Needed: the inner piece of a robotic finger's last segment, 400 a year. It turns on the end joint and carries a separate outer shell.

Datum: joint axis at the origin, x to the fingertip, y to the back, z across.

- Joint: 2 mm pin in two flanged bushes, 3 mm outside, 3.5 mm long, flanges 0.4 mm; cheeks 9.9 mm apart.
- Coupler: 1.5 mm thick, comes from behind to a fixed 2 mm pin at (1.46, -4.78).
- Torsion spring round the joint: 5.5 mm outside, 4.1 mm bore, 4.9 mm long. Its front leg runs 7.3 mm ahead and presses on the shell's inner roof at y = 4.5.
- Shell: pocket 9.06 mm wide, y = -1.5 to 4.5, ending at x = 17.3; below y = 1.5 the shell begins at x = 5.4; two 1 mm cross pins at (8, 2.5) and (14.5, 2.5).
- Load: 10 N in a grip and 80 N in a knock, at (26.5, -0.9), 30° off square.

The shell's pocket sets a 9 mm wide tang with 0.03 mm of play above and below. Behind it, the same block becomes the joint's hub, so one piece of 7075 is milled with no joint in the load path.

The hub must hold a spring and let a coupler through. A bay 5.1 mm wide takes the coil and leaves walls of 1.95 mm. The bushes are longer than that, so their ends stand into the bay and carry the coil. Below y = -3 the slot narrows to 2.7 mm, and the coupler's pin is pressed into walls 3.15 mm thick.

The spring's leg lies in a groove along the tang's back. The groove also shortens each 1 mm pin hole to 1.95 mm, which a fine drill can manage.

The weakest place is just behind the tang: two walls 6.2 mm high, with a section modulus of 3.9 × 6.2² / 6 = 25 mm³. An 80 N knock bends them with about 1,500 N mm, or 60 MPa.

The part in CadQuery (millimetres):

```python
"""Tip bone."""

import math
import cadquery as cq


def polar(radius, angle, about=(0, 0)):
    return about[0] + radius * math.cos(math.radians(angle)), about[1] + radius * math.sin(math.radians(angle))


def heading(a, b):
    return math.degrees(math.atan2(b[1] - a[1], b[0] - a[0]))


PIN = 2
TIP_PIN = 1
PRESS = 0.01  # a hole that grips a pin is reamed so much smaller: with the pin's own oversize, as much as a thin eye bears
LEAD_IN = 0.6  # a 0.3 chamfer, on the diameter
BUSH_SEAT = 3
SECOND_END = polar(5, -73)  # the coupler's pin
FIRST_T = 2.5
COUPLER_EYE = 1.9
COUPLER_SLOT = FIRST_T + 0.2
BONE_HALF, BONE_HUB_R, TANG_Y, TANG_END, BONE_SLOT_X, TANG_GROOVE_Y = 4.5, 3.6, (-1.5, 4.5), 17, 4.7, 1.2
TIP_SPRING_BAY = (2.55, -3)  # half width and floor
TIP_PINS = ((8, 2.5), (14.5, 2.5))
TIP_HEEL_X = 5.4


def belt(*wheels):
    """The wire of a belt laid anticlockwise round circles (x, y, r); a negative r is a hollow, and 0 a sharp corner."""
    runs = []
    for a, b in zip(wheels, wheels[1:] + wheels[:1]):
        along = heading(a, b) + math.degrees(math.asin((a[2] - b[2]) / math.dist(a[:2], b[:2])))
        runs.append((polar(a[2], along - 90, a), polar(b[2], along - 90, b)))
    outline = cq.Workplane("XY").moveTo(*runs[0][0])
    for (start, end), following in zip(runs, runs[1:] + runs[:1]):
        outline = outline.lineTo(*end)
        if math.dist(end, following[0]) > 1e-6:
            outline = outline.tangentArcPoint(following[0], relative=False)
    return outline.close()


low, high = TANG_Y[0] + 0.03, TANG_Y[1] - 0.03
bone = belt(
    (0, 0, BONE_HUB_R),
    (*SECOND_END, COUPLER_EYE + 0.2),
    (TIP_HEEL_X, low - 1.5, -1.5),
    (TANG_END - 1, low + 1, 1),
    (TANG_END - 1, high - 1, 1),
    (3, high - 2, 2),
).extrude(BONE_HALF, both=True)

# The lead-in leaves a land for the flange.
bone = (
    bone.faces(">Z").workplane(origin=(0, 0, 0))
    .hole(BUSH_SEAT)
    .edges("%CIRCLE").filter(lambda e: e.IsClosed())
    .chamfer(LEAD_IN / 4)
)
bone = bone.faces(">Z").workplane(origin=(0, 0, 0)).pushPoints([SECOND_END]).hole(PIN - PRESS)
bone = bone.faces(">Z").workplane(origin=(0, 0, 0)).pushPoints(TIP_PINS).hole(TIP_PIN)

coupler_slot = (
    cq.Workplane("XY", origin=(-8, -8, 0))
    .box(BONE_SLOT_X + 8, 16, COUPLER_SLOT, centered=(False, False, True))
    .edges("|Y").fillet(1.25)
)
spring_bay = (
    cq.Workplane("XY", origin=(-8, TIP_SPRING_BAY[1], 0))
    .box(BONE_SLOT_X + 8, 8 - TIP_SPRING_BAY[1], 2 * TIP_SPRING_BAY[0], centered=(False, False, True))
    .edges("|Y").fillet(1.3)
)
# takes the spring's leg, and keeps the fine pin holes short
tang_groove = (
    cq.Workplane("XY", origin=(0, TANG_GROOVE_Y, 0))
    .box(TANG_END, 8 - TANG_GROOVE_Y, 2 * TIP_SPRING_BAY[0], centered=(False, False, True))
)

result = bone.cut(coupler_slot).cut(spring_bay).cut(tang_groove)
```
